Two M12 data sockets screw into the end of a painted detector case. As they are tightened their shoulders turn, and would scuff the paint. Design something for them to bear on.

- Case end: 44 wide and 80 high, flat for 38 of its width from the front edge and for the middle 48 of its height. Beyond that it rounds away.
- Socket centres: 12 from the front edge, and 12 above and below mid-height.
- Socket shoulders are 18 across. The threaded shanks are 19 long, and the case has 18 of thread.
- No load beyond the sockets' own tightening.
- Used indoors; 20 a year.

A loose plate under both shoulders is enough, and the sockets themselves hold it. I cut it by laser from 2 mm 6061; at 20 a year nothing else is worth setting up.

Two millimetres is stiff enough under an 18 mm shoulder, and still leaves 17 mm of each shank in the case. The holes are 12.3 mm, so the M12 shanks pass freely. With two sockets through it the plate can't turn while one is tightened, and that keeps it from scuffing the paint itself.

It measures 36 × 48 mm, which keeps it on the flat part of the case. The holes lie 8 mm off its middle, toward the front edge, and the shoulders end 1 mm inside the plate's edge. Its corners have a 4 mm radius.

The model, in FreeCAD:

```python
"""Socket plate."""

import FreeCAD as App
import Part
from FreeCAD import Vector

SOCKET_PLATE_T = 2
SOCKETS = (4, 12)
BOTH = (-1, 1)


def make_socket_plate():
    plate = Part.makeBox(36, 48, SOCKET_PLATE_T, Vector(-18, -24, 0))
    corners = [e for e in plate.Edges if e.BoundBox.ZLength > SOCKET_PLATE_T / 2]
    plate = plate.makeFillet(4, corners)
    for s in BOTH:
        spot = Vector(SOCKETS[0] + 4, s * SOCKETS[1], -1)
        plate = plate.cut(Part.makeCylinder(12.3 / 2, SOCKET_PLATE_T + 2, spot))
    return plate


result = make_socket_plate()
Part.show(result)
```
